The visible ring in the bottom of a washbasin is yours: it clamps the basin from above and is the seat for the stopper. Heights are from the top of the rubber gasket under its rim.

- Basin hole 45 mm; gasket 58 mm outside, 2 mm thick.
- The drain body comes up from below with an M39x1.5 male thread, a 32 mm bore and its end face at -4. This face should stop the thread. Its overflow ports begin at -19 and must stay open.
- The stopper's cap is 37 mm across, with its underside at +0.2 when shut. Its rubber skirt, 35.4 mm across and 0.8 mm thick, is centred at -1.4 and should bend about half a millimetre on your seat.
- A 31 mm guide under the stopper passes through.

Standing water, soap and drain cleaner are normal. 20,000 a year.

The seat is a 45 degree cone, from 43 mm at the top to a 32 mm throat at -3. At the skirt's lower edge, -1.8, the cone is 34.4 mm across. The 35.4 mm skirt therefore meets it 0.5 mm early and bends by that much. The cap keeps 0.7 mm of clearance all round.

Below the throat a lip stops on the body's end at -4. The neck is 42 mm outside, 1.5 mm clear of the basin's hole on each side, and ends at -16, 3 mm above the overflow ports. Its thinnest wall, at the thread's relief, is 1.35 mm.

The rim is 60 mm across, so it covers the gasket, and thins from 2.5 to 1 mm at the edge, which leaves a lower step there. This slope falls outward, so it does not help water to run in. The crest stands up to 4.5 mm above the basin's face under the gasket (2.5 + 2), and water lower than the crest stays in the basin unless that face is sunk as deep.

I forge it in CW617N brass, because a rim this much wider than its neck wastes bar. Then it is turned all over, polished and nickel plated.

The part in FreeCAD (millimetres):

```python
"""Drain flange."""

import FreeCAD as App
import Part
from FreeCAD import Vector

DRAIN_THREAD = (39, 1.5)
RELIEF_OVER = 0.3
FLANGE_D, FLANGE_H, FLANGE_NECK_D, FLANGE_END, THROAT_D, THROAT_Z, FLANGE_RELIEF = 60, 2.5, 42, -16, 32, (-4, -3), 2.5
NECK_CHAMFER = 0.5

mouth = THROAT_D + 2 * (FLANGE_H - THROAT_Z[1])
bore_r = DRAIN_THREAD[0] / 2
relief_r = (DRAIN_THREAD[0] + RELIEF_OVER) / 2

profile = [
    (bore_r, FLANGE_END),
    (FLANGE_NECK_D / 2 - NECK_CHAMFER, FLANGE_END),
    (FLANGE_NECK_D / 2, FLANGE_END + NECK_CHAMFER),
    (FLANGE_NECK_D / 2, 0),
    (FLANGE_D / 2, 0),
    (FLANGE_D / 2, 1),
    (mouth / 2 + 3, FLANGE_H),
    (mouth / 2, FLANGE_H),
    (THROAT_D / 2, THROAT_Z[1]),
    (THROAT_D / 2, THROAT_Z[0]),
    (relief_r, THROAT_Z[0]),
    (relief_r, THROAT_Z[0] - FLANGE_RELIEF),
    (bore_r, THROAT_Z[0] - FLANGE_RELIEF),
]
wire = Part.makePolygon([Vector(r, 0, z) for r, z in profile + profile[:1]])
flange = Part.Face(wire).revolve(Vector(0, 0, 0), Vector(0, 0, 1), 360)

result = flange
Part.show(result)
```
